The model holder of a scanner lifts off its turntable for cleaning and fits back one way only. In a darkened niche, on black parts, the user needs to see at a glance which side faces the camera post. This part is that mark.

- It stands on the holder's 4 mm base plate. Two countersunk M4 × 8 screws come up through the plate, 36 mm apart, at 44 and 80 mm from the table axis toward the post, both 5.5 mm to one side.
- The post's face is 128 mm from the axis.
- It should stay below the lowest edge of the turning platter, 19 mm above the plate.
- No load but wiping and the odd knock; hands pass close by.
- 60 a year.

A mark for a dim place needs colour and some size. The block is 57 × 20 mm, long in the direction of the post, so that its shape points there too. Blue stands out from black, and anodising keeps the colour under wiping where paint would chip.

For 60 pieces it is simply milled from 6061. The height of 10 mm stays well below the platter and leaves room for the threads: 6 mm of M4, with the core hole ending 7.75 mm deep, so the top remains closed. The screws reach 4 mm into it, enough for a part without load.

Two screws 36 mm apart also keep it from turning. The upper edges have a 1.2 mm bevel for passing hands.

CAD program (build123d, mm):

```python
"""Blue block. The origin lies on the base plate, midway between the screws: 62 from the table axis toward the post, 5.5 to one side. x points toward the post, z up."""

from build123d import *

NZ = (0, 0, -1)
HANGS, STANDS = (Align.CENTER, Align.CENTER, Align.MAX), (Align.CENTER, Align.CENTER, Align.MIN)
PITCH = {2: 0.4, 2.5: 0.45, 3: 0.5, 4: 0.7, 5: 0.8, 6: 1, 8: 1.25}  # ISO 261 coarse threads


def facing(way, x, y, z):
    """A place on a face whose outward normal is way."""
    return Location(Plane((x, y, z), z_dir=way))


BLUE_L = 57
BLUE_W = 20
BLUE_H = 10
BLUE_PITCH = 36


def drilled(d, depth):
    Cylinder(d / 2, depth, align=HANGS, mode=Mode.SUBTRACT)


def tapped(d, depth, pitch=None):
    """A blind thread, with the core hole running on under it."""
    pitch = pitch or PITCH[d]
    drilled(d, depth)
    drilled(d - pitch, depth + 2.5 * pitch)


with BuildPart() as blue:
    Box(BLUE_L, BLUE_W, BLUE_H, align=STANDS)
    chamfer(blue.edges().group_by(Axis.Z)[-1], 1.2)
    with Locations([facing(NZ, s * BLUE_PITCH / 2, 0, 0) for s in (-1, 1)]):
        tapped(4, 6)

result = blue.part
```
